- A safety switch locks a machine tool's sliding door while anything runs. This piece, on the door, is what its bolt holds.
- Datum: y rearward from the door's front face, z upward from the top of the door's upper flange, x from the door's closing edge, in mm.
- Door: 2 mm sheet. The flange is 20 deep and flat from y = 4.
- Bolt: comes down from above at x = 66, y = 11.5 when the door is shut, and needs a 9 mm hole.
- When the door opens by 560 mm, the piece runs under the roof, whose underside is at z = 16. A fixed channel stands behind, at y = 28.
- Load: whatever an operator pulls at the handle, along x.
- Splashes of coolant; must last as long as the door.
- One for each door, 400 a year.

The 2 mm flange alone would give the bolt a thin edge to pull on, so a solid block is welded on top of it.

- **Height:** 12 mm. It passes 4 mm under the roof. With the bolt fully in, each kilonewton of pull presses on the hole with 1,000 / (9 x 12) = 9 MPa.
- **Length:** 40 mm along the door's travel. That leaves 15.5 mm of steel before and behind the hole, where the pull acts. Across it, 3 mm is enough, as nothing pulls that way.
- **Depth:** 15 mm, from y = 4 to 19. It sits wholly on the flat of the flange, clear of the bend, and 9 mm from the channel.
- **Hole:** it goes right through the block, but the door's flange is whole beneath it. As drawn, that leaves a cup 12 mm deep, where coolant and fines would collect and keep the bolt from going fully in. So the door's designer is asked for a 10 mm hole in the flange at x = 66, y = 11.5, cut before the block is welded on. A 5 mm hole would drain the coolant, but leave a ledge 2 mm wide for the fines. At 10 mm there is none, even if the block sits 0.5 mm off.

The corners have a 2 mm radius. It is S235, which welds well to the door's sheet, sawn from square bar and milled. It gets its powder coat with the door, after welding.

The part in CadQuery (millimetres):

```python
"""Door striker. The origin is the middle of its front lower edge, which lies at x = 66, y = 4, z = 0 on the door."""

import cadquery as cq

striker = (
    cq.Workplane("XY")
    .box(40, 15, 12, centered=(True, False, False))
    .edges("|Z")
    .fillet(2)
    .faces(">Z")
    .workplane(origin=(0, 7.5, 12))
    .hole(9)  # to drain, it needs a 10 mm hole in the door's flange
)

result = striker
```
